Design a landing leg for a camera drone of up to 4 kg. One design should serve all four corners, 20,000 pieces a year.

Dimensions are from the axis of the 12 mm rail that the leg is threaded on, x outward and z up. A cross member lies against one face or the other, depending on the corner. It has a spigot 7 mm across and 2.5 mm high at x = -17, z = 0, with an M3 bolt through it. At the bottom the leg holds an 8 mm skid tube at x = 92, z = -188.5, which must be replaceable without tools. The ground is 10 mm below the tube's axis. The deck above has its underside at z = 11.5.

The camera needs free space out to x = 75 everywhere below z = -98. A hard landing puts 100 N upward at the skid. Outdoor use, so allow for damp.

A straight leg would stand at x = 48 where the camera needs 75, so this one bows outward. Its inner side is about 87 mm out at that height.

It is moulded in PA6-GF30, 8 mm thick. The mould parts in the middle plane, and both faces have the same pockets and spigot seat, so one part fits every corner. Flutes down the bow leave a 3 mm web, which saves weight and avoids thick sections.

The load makes 100 N × 92 mm = 9.2 N m about the rail. A closed head with a 12.2 mm bore and the spigot 17 mm away resist it with 541 N. Below the head the leg forks into two struts. I estimate 63 MPa at most, against about 110 MPa for damp material, to be tested.

The skid sits in an open clip with a 7.75 mm bore and a 7.5 mm mouth facing inward. The tube is pushed in endwise by hand, with a twist, and the bore has a lead-in at each end; the push is to be tested. It must not be snapped in sideways: the mouth would have to open by 0.5 mm, about twice as far, and I estimate that this strains the 3.6 mm jaw by nearly 2%. At about 6,000 MPa stiffness that is some 110 MPa, all that the damp material has. The clip ends 2.5 mm above the ground.

CAD program (FreeCAD, mm):

```python
"""Leg. Here x runs outward from the craft's middle and y is the height above the ground, so the rail's axis is at (30, 198.5); z runs through the thickness, from the middle plane."""

import math
import FreeCAD as App
import Part
from FreeCAD import Vector

DRAFT, PIN_DRAFT = 1, 0.6
LEAD_IN = 0.4
M3_CLEAR = 3.2
RAIL_D = 12
RAIL_X = 30
RAIL_Z = 198.5
RAIL_SEAT = RAIL_D + 0.2  # bores of legs and cross members
SKID_D = 8
SKID_X = 122
CAP_D = 20
SKID_Z = CAP_D / 2
LEG_T = 8
LEG_OUTSIDE = ((128.4, 11), (131, 55), (126.5, 92), (118.5, 119), (103.5, 152))
LEG_INSIDE = ((121.5, 15), (124.4, 55), (117.2, 100), (88, 149), (37, 189))
LEG_SHOULDER = (47.8, 206)
FORK = ((47.5, 197), (52, 197), (97.4, 152.8), (94, 149.2), (72, 170), (47.5, 187.6))  # the slot between the struts
FLUTE_OUTSIDE = ((127, 15), (128.9, 55), (124.3, 92), (116.3, 118.5), (101.8, 149.6))  # the flutes core the bow
FLUTE_INSIDE = ((123.1, 16.8), (126.5, 55), (119.8, 100), (95.6, 145.6))
HEAD_POCKET = ((39.2, 192.8), (44.5, 189), (44.5, 200), (52, 200), (47, 203.4), (39.2, 204.2))  # it cores head and shoulder
LUG_POCKET = (20.2, 9, 2.4)  # x, length, width
LEG_WEB = 3
CLIP_D, CLIP_MOUTH, CLIP_GRIP, CLIP_BLEND = 15, 7.5, 0.25, 14
HEAD_D = 19
TIE_X, TIE_BOSS, TIE_SPIGOT = 13, 13, 7  # bolt between leg and cross member, level with the rails

# An outline is a counterclockwise list of lines and arcs, each held as (start, direction at the start, end).


def slope(angle):
    return math.tan(math.radians(angle))


def left(way):
    """The direction, turned a quarter to the left."""
    return Vector(-way.y, way.x, 0)


def end_way(piece):
    """The direction in which a line or arc ends."""
    start, way, end = piece
    chord = (end - start).normalize()
    return chord * (2 * way.dot(chord)) - way


def lines(points):
    """Straight lines from point to point."""
    points = [Vector(*point) for point in points]
    return [(a, (b - a).normalize(), b) for a, b in zip(points, points[1:])]


def centre_arc(centre, radius, start, sweep):
    """A counterclockwise arc from its centre and angles."""
    a, b = math.radians(start), math.radians(start + sweep)
    middle = Vector(*centre)
    return (middle + Vector(math.cos(a), math.sin(a), 0) * radius,
            Vector(-math.sin(a), math.cos(a), 0),
            middle + Vector(math.cos(b), math.sin(b), 0) * radius)


def bow(points):
    """An arc through the first three points that runs on through the others in tangent arcs."""
    points = [Vector(*point) for point in points]
    p, q = points[1] - points[0], points[2] - points[0]
    way = (p * (1 / p.dot(p)) - q * (1 / q.dot(q))).normalize()
    arcs = [(points[0], way, points[2])]
    for point in points[3:]:
        arcs.append((arcs[-1][2], end_way(arcs[-1]), point))
    return arcs


def backwards(pieces):
    return [(piece[2], end_way(piece) * -1, piece[0]) for piece in reversed(pieces)]


def beside(piece, point):
    """How far a point lies to the left of a line or arc, and the normal there."""
    start, way, end = piece
    chord, reach = end - start, point - start
    bend = 2 * way.cross(chord).z / chord.dot(chord)
    normal = left(way) - reach * bend
    length = normal.Length
    return reach.dot(left(way) + normal) / (1 + length), normal * (1 / length)


def fillet(outline, corner, radius):
    """Rounds the outline's corner that is nearest to the point."""
    corner = Vector(*corner)
    i = min(range(len(outline)), key=lambda k: (outline[k][2] - corner).Length)
    j = (i + 1) % len(outline)
    first, second = outline[i], outline[j]
    side = math.copysign(radius, end_way(first).cross(second[1]).z)
    centre = first[2]
    for _ in range(20):  # towards the point that is a radius away from both
        d1, n1 = beside(first, centre)
        d2, n2 = beside(second, centre)
        step = left(n1) * (side - d2) - left(n2) * (side - d1)
        centre = centre + step * (1 / n1.cross(n2).z)
    a, b = centre - n1 * side, centre - n2 * side
    outline[j] = (b, left(n2) * -1, second[2])
    outline[i:i + 1] = [(first[0], first[1], a), (a, left(n1) * -1, b)]


def rounded(points, radius):
    """A polygon with rounded corners."""
    outline = lines([*points, points[0]])
    for point in points:
        fillet(outline, point, radius)
    return outline


def section(outline, inset, z):
    """The outline as a wire at height z, drawn in by the inset."""
    corners = []
    for i, (start, way, end) in enumerate(outline):
        n1, n2 = left(end_way(outline[i - 1])), left(way)
        corners.append(start + (n1 + n2) * (inset / (1 + n1.dot(n2))) + Vector(0, 0, z))
    edges = []
    for i, (start, way, end) in enumerate(outline):
        a, b = corners[i], corners[(i + 1) % len(corners)]
        length = (end - start).Length
        chord = (end - start).normalize()
        if (way - chord).Length < 1e-6:
            edges.append(Part.LineSegment(a, b).toShape())
        else:
            half = (way + chord).normalize()
            middle = start + half * (length / 2 / half.dot(chord)) + left(chord) * inset + Vector(0, 0, z)
            edges.append(Part.Arc(a, middle, b).toShape())
    return Part.Wire(edges)


def tapered(outline, z, height, angle):
    """A level outline drawn up from z, narrowing by the angle."""
    return Part.makeLoft([section(outline, 0, z), section(outline, height * slope(angle), z + height)], True, True)


def turned(profile):
    """A solid of revolution about z from (radius, z) points."""
    points = [Vector(r, 0, z) for r, z in profile]
    return Part.Face(Part.makePolygon([*points, points[0]])).revolve(Vector(0, 0, 0), Vector(0, 0, 1), 360)


def drafted(outline, thickness, angle=DRAFT):
    """The outline, drawn to both sides of its plane with draft."""
    half = thickness / 2
    inset = half * slope(angle)
    return Part.makeLoft([section(outline, inset, -half), section(outline, 0, 0), section(outline, inset, half)], True, True)


def cored_bore(d, length):
    """A bore that two pins form, with a lead-in at each end; the pins meet at z = 0, where it is d across."""
    mouth = d / 2 + length / 2 * slope(PIN_DRAFT)
    half = [(mouth, length / 2 - LEAD_IN), (mouth + LEAD_IN, length / 2), (0, length / 2)]
    return turned([*((r, -z) for r, z in half[::-1]), (d / 2, 0), *half])


def leg_profile():
    top, bottom = (RAIL_X, RAIL_Z + HEAD_D / 2), (RAIL_X, RAIL_Z - HEAD_D / 2)
    lean = math.degrees(math.asin((HEAD_D - TIE_BOSS) / 2 / (RAIL_X - TIE_X)))  # of the lug's flanks
    head = centre_arc((RAIL_X, RAIL_Z), HEAD_D / 2, 90, lean)  # a closed head round the rail
    lug = centre_arc((TIE_X, RAIL_Z), TIE_BOSS / 2, 90 + lean, 180 - 2 * lean)  # lug for the cross member
    chin = centre_arc((RAIL_X, RAIL_Z), HEAD_D / 2, 270 - lean, lean)
    clip = centre_arc((SKID_X, SKID_Z), CLIP_D / 2, 90, 300)  # clip for the skid
    side = [
        *bow(LEG_OUTSIDE),
        *lines([LEG_OUTSIDE[-1], LEG_SHOULDER, top]),
        head,
        *lines([head[2], lug[0]]),
        lug,
        *lines([lug[2], chin[0]]),
        chin,
        *lines([bottom, LEG_INSIDE[-1]]),
        *backwards(bow(LEG_INSIDE)),
        clip,
    ]
    for corner, radius in ((LEG_OUTSIDE[-1], 12), (LEG_SHOULDER, 4), (LEG_INSIDE[-1], 12), (LEG_INSIDE[0], CLIP_BLEND), ((LEG_OUTSIDE[0][0], SKID_Z + 3), CLIP_BLEND)):
        fillet(side, corner, radius)  # knee, shoulder, throat, and the blends into the clip
    return side


def fork_profile():
    fork = backwards([*lines([FORK[-1], *FORK[:4]]), *bow(FORK[3:])])
    for corner, radius in ((FORK[0], 3), (FORK[1], 3), (FORK[-1], 3), (FORK[2], 2.2), (FORK[3], 2.2)):
        fillet(fork, corner, radius)
    return fork


def leg_pockets():
    """The flute down the bow, the pockets in head and lug and the seat for the cross member's spigot, in one face of the leg."""
    floor, depth = LEG_WEB / 2, (LEG_T - LEG_WEB) / 2
    flute = [
        *bow(FLUTE_OUTSIDE),
        *lines([FLUTE_OUTSIDE[-1], FLUTE_INSIDE[-1]]),
        *backwards(bow(FLUTE_INSIDE)),
        *lines([FLUTE_INSIDE[0], FLUTE_OUTSIDE[0]]),
    ]
    x, length, width = LUG_POCKET
    upper = centre_arc((x, RAIL_Z + (length - width) / 2), width / 2, 0, 180)
    lower = centre_arc((x, RAIL_Z - (length - width) / 2), width / 2, 180, 180)
    slot = [upper, *lines([upper[2], lower[0]]), lower, *lines([lower[2], upper[0]])]
    pockets = [tapered(outline, floor, depth, -DRAFT) for outline in (flute, rounded(HEAD_POCKET, 0.9), slot)]
    pockets.append(Part.makeCone(TIE_SPIGOT / 2 + 0.05, TIE_SPIGOT / 2 + 0.05 + depth * slope(DRAFT), depth, Vector(TIE_X, RAIL_Z, floor)))
    return pockets


def make_leg():
    mouth = [(0, CLIP_MOUTH / 2), (-2.6, CLIP_MOUTH / 2), (-CLIP_D / 2 - 1, SKID_D / 2 + 1.5), (-CLIP_D / 2 - 1, -SKID_D / 2 - 1.5), (-2.6, -CLIP_MOUTH / 2), (0, -CLIP_MOUTH / 2)]
    mouth = [(SKID_X + x, SKID_Z + y) for x, y in mouth]
    leg = drafted(leg_profile(), LEG_T)
    leg = leg.cut(drafted(fork_profile(), LEG_T, -DRAFT))
    for pocket in leg_pockets():
        leg = leg.cut(pocket)
        leg = leg.cut(pocket.mirror(Vector(0, 0, 0), Vector(0, 0, 1)))
    leg = leg.cut(drafted(lines([*mouth, mouth[0]]), LEG_T, -DRAFT))
    for centre, d in (((RAIL_X, RAIL_Z), RAIL_SEAT), ((TIE_X, RAIL_Z), M3_CLEAR), ((SKID_X, SKID_Z), SKID_D - CLIP_GRIP)):
        leg = leg.cut(cored_bore(d, LEG_T).translated(Vector(*centre)))
    return leg


result = make_leg()
Part.show(result)
```
